A 20 mm toothed belt runs on a 21 mm wide pulley and must not wander off either side, which takes 4,000 guide discs a year. Each disc sits on the same 14.98 mm shaft seat, in a space of 1.9 mm on one side of the pulley and 2.1 mm on the other, between the pulley's face and the inner ring of a 6201 bearing, whose inner ring ends at 18.4 mm diameter and whose outer ring and seal must not be touched. The bearings stop on the seat's shoulders, 25 mm apart, so the pulley and its two discs must together stay shorter than that. The back of the belt runs at 15.25 mm radius, and the finished shaft with pulley and discs is pushed sideways through a 32 mm bore.

The disc has two jobs in 1.9 mm: to guide the belt and to stay clear of the bearing's outer ring and seal. The shaft's shoulders place the bearings: the pulley and two discs make 24.8 mm, which leaves 0.2 mm of play. It is turned and parted from free-cutting steel bar, its back is ground to thickness, and it is zinc plated.

The outside is 31 mm. That stands 0.25 mm above the belt's back, so the belt's whole edge is guided, and still passes the 32 mm bore with 0.5 mm all round. The belt runs in across the rim's edge, and a square edge, as grinding leaves it, can shave the belt. So that edge is rounded after grinding, to a 0.2 mm radius, which still leaves the flat face 0.05 mm above the belt's back.

The disc itself is 1.2 mm thick. A hub 18 mm across brings it to 1.9 mm, so it can touch only the bearing's inner ring and leaves at least 0.7 mm to the outer ring and seal.

The bore is 15.1 mm, which slides over the seat and leaves a film for retaining compound. A small chamfer breaks the bore's edge at the hub end.

CAD program (FreeCAD, mm):

```python
"""Pulley flange."""

import FreeCAD as App
import Part
from FreeCAD import Vector

BREAK = 0.3
PULLEY_BORE = 15  # H7
FLANGE_D, FLANGE_T, FLANGE_HUB_D, FLANGE_HUB_T, FLANGE_BORE = 31, 1.2, 18, 1.9, PULLEY_BORE + 0.1
RIM_R = 0.2  # on the edge that the belt runs in across

flange = Part.makeCylinder(FLANGE_D / 2, FLANGE_T)
rim = [e for e in flange.Edges if e.CenterOfMass.z < 0.01]
flange = flange.makeFillet(RIM_R, rim)
hub = Part.makeCylinder(FLANGE_HUB_D / 2, FLANGE_HUB_T)
flange = flange.fuse(hub).removeSplitter()

bore = Part.makeCylinder(FLANGE_BORE / 2, FLANGE_HUB_T + 2, Vector(0, 0, -1))
countersink = Part.makeCone(
    FLANGE_BORE / 2, FLANGE_BORE / 2 + BREAK, BREAK, Vector(0, 0, FLANGE_HUB_T - BREAK)
)
flange = flange.cut(bore).cut(countersink)

result = flange.removeSplitter()
Part.show(result)
```
